Cover the electronics at the end of a wrist joint. Staff work beside this arm and may be bumped by it, so no hard edges. Steam and splashes outside; 200 a year.

Heights are from the cover's foot, which a foam gasket keeps 1.3 mm off the casting. The casting is 86 mm across. Its M2.5 threads are at radius 39.5, at 60°, 120°, 240° and 300°. Round each screw goes a steel sleeve, 3.5 across and 12 long, that stands 1 mm deep in the casting and takes the screw's load.

Inside, a circuit board 73 mm across lies at 2.2 to 3.8. A loop of cable reaches radius 31 at height 29, and a cable tie near the middle reaches 29.7. The cover must lift straight off.

Small numbers and screw columns inside a round shell suit printing in PA12, with paint outside. The wall is 2.5 mm. At 33 mm high the ceiling lies at 30.5, 0.8 above the cable tie. The 17 mm edge radius is kind to elbows, and inside it still clears the cable loop.

The screw heads seat at 9.7, level with the sleeves' tops: 12 less the 1 mm in the casting and the 1.3 mm gap. So the steel takes the load and the nylon does not creep.

Each column starts narrow, reaching in to radius 36.75, just outside the board, and widens above it for the screw head. A closed well would leave only 0.9 mm of wall outside the head, so I open it to the side. Cut square, the mouths of the four wells would have edges with no radius at all, just where an elbow may strike, and the cover would miss the need for no hard edges. So each well is one smooth slot, and its outer edges are rounded to 0.5 mm. A shallow bevel runs round the foot.

CAD program (CadQuery, mm):

```python
"""Cap low."""

import math
import cadquery as cq

HEAD = {2: 3.8, 2.5: 4.5, 3: 5.5, 4: 7, 5: 8.5, 6: 10, 8: 13}  # ISO 4762
CAP_WALL = 2.5
GASKET_GAP = 1.3
SLEEVE_IN = 1
CAP_BAND_DEPTH = 0.7
WELL_ROUND = 0.5  # radius on the mouths of the screw wells, where an elbow may strike
WRIST_CAP_SCREWS = (60, 120, 240, 300)

d, height, corner = 86, 33, 17
m, screw_r, sleeve_l = 2.5, 39.5, 12
band = 5  # height of the bevel round its foot

sleeve_d = m + 1
seat = sleeve_l - SLEEVE_IN - GASKET_GAP  # height of the screw heads
well_d = HEAD[m] + 0.7


def polar(r, angle):
    return (r * math.cos(math.radians(angle)), r * math.sin(math.radians(angle)))


def notches(width, z):
    """Round-ended notches round the screws that run out to the rim."""
    cuts = cq.Workplane("XY", origin=(0, 0, z))
    for angle in WRIST_CAP_SCREWS:
        cuts = cuts.moveTo(*polar(screw_r - width / 2 + 25, angle)).slot2D(50, width, angle)
    return cuts.extrude(height)


def dome(d, z1, corner):
    """A cylinder from z = 0 whose end at z1 is rounded."""
    return (
        cq.Workplane("XZ")
        .lineTo(d / 2, 0)
        .lineTo(d / 2, z1 - corner)
        .tangentArcPoint((d / 2 - corner, z1), relative=False)
        .lineTo(0, z1)
        .close()
        .revolve(360, (0, 0), (0, 1))
    )


def well_mouth(edge):
    """The edges that the screw wells leave in the cap's outside; all lie within 6 of a screw's axis."""
    p = edge.positionAt(0.5)
    outside = abs(math.hypot(math.hypot(p.x, p.y) - d / 2 + corner, max(p.z - height + corner, 0)) - corner) < 0.01
    near = any(math.hypot(p.x - x, p.y - y) < 6 for x, y in [polar(screw_r, a) for a in WRIST_CAP_SCREWS])
    return outside and near


inside = (
    dome(d - 2 * CAP_WALL, height - CAP_WALL, corner - CAP_WALL)
    # screw columns
    .cut(notches(sleeve_d + 2, 0))
    .cut(notches(well_d + 2, seat - 2.5))
)

bevel = (
    cq.Workplane("XZ")
    .polyline([(d / 2, 0.5), (d / 2 + 0.5, 0.5), (d / 2 + 0.5, band + 1), (d / 2 - CAP_BAND_DEPTH, band)])
    .close()
    .revolve(360, (0, 0), (0, 1))
)

screws = (
    cq.Workplane("XY")
    .pushPoints([polar(screw_r, a) for a in WRIST_CAP_SCREWS])
    .circle(sleeve_d / 2)
    .extrude(height)
)

shell = (
    dome(d, height, corner)
    .cut(inside)
    .cut(bevel)
    .cut(screws)
    .cut(notches(well_d, seat))  # the screw wells are open to the side
)

result = shell.edges().filter(well_mouth).fillet(WELL_ROUND)
```
